The carrying handle of a pool robot swings on two of these studs, pushed out through the shell from inside. The same piece serves both sides. Datum: the face of the stud that stops against the shell; distances run outward.

- One side: a swivel ball with a 12 mm bore, from 2 to 12 mm, with 0.16 mm of end play each way in its ring. The stud needs a shoulder for it. The shell stops the stud here, 0.3 mm outward of the datum, above and below a 19.4 mm hole.
- Other side: a slot 12.6 mm wide, in a wall from 2.4 to 8 mm. The stud slides and turns in it.
- Handle arm: from 12.3 to 28.5 mm. It must not turn on the stud.
- An M5 button-head screw, 9.5 mm across the head, clamps arm and stud. Its head bears 1 mm outward of the datum.
- Load: 200 N across the stud, at the middle of the ball or of the slot's wall.
- Always wet, with no grease; 30,000 a year.

The stud must run freely in a 12 mm bore under water for years. Nylon would swell and seize there, so I take acetal, which hardly swells and slides dry. It is injection moulded.

The shank starts at 11.95 mm and tapers by 0.7° a side. A 24 mm flange, 2.5 mm thick, stops it inside the shell on the ball's side. A 13.8 mm collar ends 0.25 mm short of the ball, so it meets the ball 0.05 mm before the flange meets the shell; the ball's end play takes that up, and the flange is still the stop. On the other side the collar is the stop: it is too wide for the slot, and ends 0.65 mm short of its wall. From 12 mm outward a flat 4.5 mm from the axis keys the arm.

The slot is the worse side: the middle of its wall and the arm's edge are about 7 mm apart. That makes 1,400 N mm, or about 11 MPa where the flat begins, without counting the steel screw inside.

The screw's bore is 5.3 mm at its middle and opens toward both ends, as two core pins meet there. A recess from the flange side hides the screw's head.

The model, in FreeCAD:

```python
"""Handle stud. Its flange's outer face lies on Z = 0."""

import math
import FreeCAD as App
import Part
from FreeCAD import Vector

THIN = 2.5
CORE_DRAFT = 0.7
RUN = 0.25
PIVOT_X = 184
STUD_D = 11.95
STUD_ROOT_D = 13.8
STUD_FLANGE_D = 24
STUD_X = 177
STUD_END = 205.5
STUD_SCREW_X = 178
BALL_W = 10
X = Vector(1, 0, 0)
Z = Vector(0, 0, 1)


def tan(degrees):
    return math.tan(math.radians(degrees))


def rod(at, way, d, length, draft=0.0):
    """A round boss or core pin, d across at its root, that narrows along its way by the draft."""
    if draft:
        return Part.makeCone(d / 2, d / 2 - length * tan(draft), length, Vector(*at), way)
    return Part.makeCylinder(d / 2, length, Vector(*at), way)


length = STUD_END - STUD_X
stud = rod((0, 0, 0), Z, STUD_D, length, CORE_DRAFT).fuse(rod((0, 0, 0), -Z, STUD_FLANGE_D, THIN))
stud = stud.makeChamfer(0.5, [e for e in stud.Edges if e.CenterOfMass.z > length - 0.01])
stud = stud.fuse(rod((0, 0, 0), Z, STUD_ROOT_D, PIVOT_X - BALL_W / 2 - RUN - STUD_X, CORE_DRAFT))  # shoulder for the swivel's ball
stud = stud.removeSplitter()

# drafted flat on the +Y side
depth = STUD_END - PIVOT_X - BALL_W / 2
profile = Part.makePolygon([
    Vector(-10, 4.5, length),
    Vector(-10, 24.5, length),
    Vector(-10, 24.5, length - depth),
    Vector(-10, 4.5 + depth * tan(CORE_DRAFT), length - depth),
    Vector(-10, 4.5, length),
])
stud = stud.cut(Part.Face(profile).extrude(X * 20))

for way in (Z, -Z):
    stud = stud.cut(rod((0, 0, length / 2), way, 5.3, 35, -CORE_DRAFT))
stud = stud.cut(rod((0, 0, STUD_SCREW_X - STUD_X), -Z, 9.8, 5, -CORE_DRAFT))  # for an M5 button head

result = stud.removeSplitter()
Part.show(result)
```
